Seal a small cabinet door against oil mist and up to 2.3 kPa of suction. With the door shut, 7 mm remain between its flat inner face and a steel edge, 4 mm thick, that runs round a 598 x 255 mm opening. The edge of a 2 mm plate, 594 mm long, also ends in that plane, across the opening and 24.5 mm above its centre; at each end a slot 2 mm wide and 18 mm deep parts it from the steel edge. Air must not pass from below this plate to above it. A single hand latch closes the door, so the whole seal may push back with no more than about 250 N. From the opening's centre, a tube inside the door begins 313 mm to one side, and a latch nut 31 mm across its corners sits 275 mm to the other, at mid-height. 240 a year.

Low closing force calls for soft closed-cell nitrile foam, which stands oil. At 10 mm free thickness the 7 mm gap squeezes it by 30%, at about 30 kPa. The edges press on some 6,900 + 1,200 mm², so the push is about 240 N.

The ring is 20 mm wide and centred on the steel edge, which leaves 8 mm each side for a door that hangs slightly out of true. It measures 622 x 279 mm outside, clear of the tube, and its window is 582 x 239 mm, just outside the latch nut.

A 16 mm bar across the window seals the plate's front edge. Cut in one piece with the ring, it has no joint where air could slip past. But the foam swells at most 3 mm into the slots at the plate's ends, and alone would let air rise through the other 15 mm of each, some 60 mm² in all. The cabinet's designer is therefore asked to have both slots filled with weld over their full 18 mm, dressed flush with the plate's edge and top, before the steel is painted. Until that weld is made, air still passes the plate there; with it, the bar presses on unbroken steel from one side of the ring to the other. A steel-rule die cuts the whole outline from sheet in one stroke.

CAD program (build123d, mm):

```python
"""Lower door gasket."""

from build123d import *

WALL = 2
CORNER_R = 3
OPENING_W = {"upper": 602, "lower": 598}
DOOR_LAP = 25
DOOR_Z = {"upper": (765, 1616), "lower": (441, 746)}
DOOR_H = {level: top - foot for level, (foot, top) in DOOR_Z.items()}
DOOR_MID = {level: (top + foot) / 2 for level, (foot, top) in DOOR_Z.items()}
OPENING_H = {level: h - 2 * DOOR_LAP for level, h in DOOR_H.items()}
FRAME_T = 4
DOOR_GASKET_W, DOOR_GASKET_T, DOOR_GASKET_BAR, DOOR_GASKET_R = 20, 10, 16, 12  # the frame squeezes it by 30%
RACK_Z = 617
CUT = Mode.SUBTRACT


def rectangles(plane, places, w, h, r=0):
    with BuildSketch(plane) as sketch:
        with Locations(*places):
            RectangleRounded(w, h, r) if r else Rectangle(w, h)
    return sketch.sketch


def window(plane, places, w, h, r=0, reach=20):
    extrude(rectangles(plane, places, w, h, r), reach, both=True, mode=CUT)


level = "lower"

w, h = OPENING_W[level] + FRAME_T, OPENING_H[level] + FRAME_T
with BuildPart() as piece:
    extrude(rectangles(Plane.XY, [(0, 0)], w + DOOR_GASKET_W, h + DOOR_GASKET_W, DOOR_GASKET_R), DOOR_GASKET_T)
    window(Plane.XY, [(0, 0)], w - DOOR_GASKET_W, h - DOOR_GASKET_W, CORNER_R)
    if level == "lower":
        extrude(rectangles(Plane.XY, [(0, RACK_Z + WALL / 2 - DOOR_MID[level])], w, DOOR_GASKET_BAR), DOOR_GASKET_T)

result = piece.part
```
